In a robot's wire feeder, a spring must press a small roller onto the welding wire. The lever between them is the task. Seen from the front it points left; y runs left from the feeder's middle, z up from the wire, and depth outward from the frame's floor.

- Pivot: a fixed 10 mm post at y 11, z 32, with a retaining washer at depth 12.
- Roller: 24 mm ball bearing at y 30, z 12, on a shoulder screw with an M6 thread 11 mm long. Spacers put it 2 mm in front of the lever, from depth 13.8.
- A toothed roll below reaches up to z 3.
- Spring: 100 N downward at y 79, from a seat with an 8 mm shank on an M6 swing bolt, centred at depth 9.5. The bolt swings out to the left to free the lever; the seat rests at z 32.
- 2,000 a year.

The positions make a lever of (79 − 11) / (30 − 11) = 3.6 to 1, so 100 N at the spring gives about 360 N on the wire.

I mill it from 6061-T6 plate, 18 mm thick at the spring's end and 11.8 mm over pivot and roller. The thinner part runs freely under the washer with 0.2 mm of play, makes room for the bearing, and still gives the screw its whole thread. Its lowest edge lies at z 4.5, clear of the teeth.

An 8.5 mm slot, open at the tip, lets the bolt swing out with its spring and setting. The tip is 9 mm high. In the thinner part, 23 mm from the spring, 100 N bends a section of 11.8 × 9 mm with about 14 MPa, so aluminium is ample.

The pivot hole is reamed; tumbling takes off the edges.

The part in FreeCAD (millimetres):

```python
"""Front pressure lever.

x is the depth, but the frame's floor lies at x = -18. y runs right from the feeder's middle, so the brief's y is negative here; z is the brief's.
"""

import math
import FreeCAD as App
import Part
from FreeCAD import Vector


def outline(corners, x):
    """A face across x through corners (y, z, radius)."""
    points = [Vector(x, y, z) for y, z, radius in corners]
    arcs = []
    for i, corner in enumerate(points):
        radius = corners[i][2]
        back = (points[i - 1] - corner).normalize()
        ahead = (points[(i + 1) % len(points)] - corner).normalize()
        half = back.getAngle(ahead) / 2
        reach = radius / math.tan(half)
        middle = corner + (back + ahead).normalize() * (radius / math.sin(half) - radius)
        arcs.append((corner + back * reach, middle, corner + ahead * reach))
    edges = []
    for i, arc in enumerate(arcs):
        edges.append(Part.Arc(*arc).toShape())
        edges.append(Part.LineSegment(arc[2], arcs[(i + 1) % len(arcs)][0]).toShape())
    return Part.Face(Part.Wire(edges))


PRESSURE_BEARING = (8, 24, 8)
FRAME_FLOOR = -18
ROLL_Y = 30
LEVER_PIVOT, PRESSURE_AT = (11, 32), (ROLL_Y, PRESSURE_BEARING[1] / 2)
STUD_X = -8.5
STUD_Y = 79
LEVER_AXLE = 12
POST_D = 10
LEVER_UNDER, LEVER_TOP, LEVER_WIDTH, LEVER_WEB = 23, 32, 18, LEVER_AXLE - 0.2
LEVER_SIDE = [(2, 41, 7), (2, 24, 7), (23, 4.5, 7), (38, 4.5, 7), (56, LEVER_UNDER, 8), (87, LEVER_UNDER, 2), (87, LEVER_TOP, 4), (42, LEVER_TOP, 10),
              (20, 41, 7)]


def lever_side(side):
    return [(side * y, z, radius) for y, z, radius in LEVER_SIDE]


def through_hole(diameter, y, z):
    """A hole along x, through the web."""
    return Part.makeCylinder(diameter / 2, LEVER_WEB + 2, Vector(FRAME_FLOOR - 1, y, z), Vector(1, 0, 0))


side = -1

lever = outline(lever_side(side), FRAME_FLOOR).extrude(Vector(LEVER_WIDTH, 0, 0))

# A milled pocket, from its floor up
pocket = Part.makeBox(LEVER_WIDTH - LEVER_WEB + 1, 76, 70, Vector(FRAME_FLOOR + LEVER_WEB, side * 62, -12))
lever = lever.cut(pocket)

# Reamed hole for the post, tapped M6 hole for the pressure bearing
lever = lever.cut(through_hole(POST_D, side * LEVER_PIVOT[0], LEVER_PIVOT[1]))
lever = lever.cut(through_hole(6, side * PRESSURE_AT[0], PRESSURE_AT[1]))

# A milled slot with a round end, open at the lever's tip
slot_width, slot_floor = 8.5, LEVER_UNDER - 0.5
slot_height = LEVER_TOP - slot_floor + 1
slot = Part.makeBox(slot_width, 10.1, slot_height, Vector(STUD_X - slot_width / 2, side * (STUD_Y + 10), slot_floor))
slot = slot.fuse(Part.makeCylinder(slot_width / 2, slot_height, Vector(STUD_X, side * (STUD_Y - 0.1), slot_floor))).removeSplitter()
lever = lever.cut(slot)

result = lever.removeSplitter()
Part.show(result)
```
